- Corner of a light parcel box carried by a drone. It joins two walls, the lid and the floor, and takes the knocks.
- Datum: the line where the outside faces of two neighbouring walls would meet; z = 0 at the box's underside.
- Box: 208 high, 248 wide over the walls.
- Holes in the neighbours for 3.2 mm rivets: 10.5 from the datum line on each face, at z = 9.5, 104 and 198.5.
- The rear face has no wall: only floor and lid have holes there, at z = 9.5 and 198.5. The post's hole at z = 104 holds the end of a door lanyard, a 1 mm wire with a crimped stop.
- At the rear the door passes between two posts, and the opening must stay at least 210 wide.
- Load: a quarter of the hanging weight, about 29 N at 3 g, and drops of 132 mm on to the box's feet.
- One shape for all four corners. 120 a year.

The load is small: 29 N on a section of about 33 mm² is under 1 MPa. Knocks and straightness decide instead, so the post is an angle laid over the outside of the walls, where it covers their cut edges.

It is bent from 1 mm 5052, with legs of 17 mm over the outside. Two posts then leave 250 - 34 = 216 mm for the door. The rivets sit 5.5 mm from each leg's free edge, enough for 3.2 mm rivets in soft sheet.

Both legs have the same three holes of 3.3 mm, so one post fits any corner either way up. The middle row holds the walls between lid and floor. At the rear it takes the door's lanyard instead, whose crimped stop must be wider than the 3.3 mm hole.

Stock angle would need sawing and six drilled holes. A laser cuts the blank with its holes at once, and one bend finishes the shape. The metal stays bare, since paint would chip at an exposed edge.

The part in OpenSCAD (millimetres):

```openscad
// Box post. Its outside corner, taken as square, is the z axis, 1 mm beyond the brief's datum line in x and in y; the legs run along -x and -y.

$fn = 96;

RIVET_HOLE = 3.3;
BOX_H = 208;
POST_LEG = 17;
POST_T = 1;
POST_RIVET = 11.5;
BOX_RIVET_Z = 9.5;

RIVET_LEVELS = [BOX_RIVET_Z, BOX_H - BOX_RIVET_Z];
POST_LEVELS = concat(RIVET_LEVELS, [BOX_H / 2]);

eps = 0.01;

function arc(centre, r, from, to, steps = $fn / 4) =
    [for (i = [0:steps])
        let (a = from + (to - from) * i / steps)
        centre + r * [cos(a), sin(a)]];

// The section of an angle of sheet; the bend has an inner radius of t.
module fold(leg, t) {
    bend = [-2 * t, -2 * t];
    polygon(concat(
        [[0, -leg]],
        arc(bend, 2 * t, 0, 90),
        [[-leg, 0], [-leg, -t]],
        arc(bend, t, 90, 0),
        [[-t, -leg]]
    ));
}

// A hole down along -z from the origin, open at both ends.
module pierce(d, depth) {
    translate([0, 0, -depth - eps])
        cylinder(d = d, h = depth + 2 * eps);
}

difference() {
    linear_extrude(height = BOX_H)
        fold(POST_LEG, POST_T);

    for (z = POST_LEVELS) {
        translate([0, -POST_RIVET, z])
            rotate([0, 90, 0])
                pierce(RIVET_HOLE, POST_T);
        translate([-POST_RIVET, 0, z])
            rotate([-90, 0, 0])
                pierce(RIVET_HOLE, POST_T);
    }
}
```
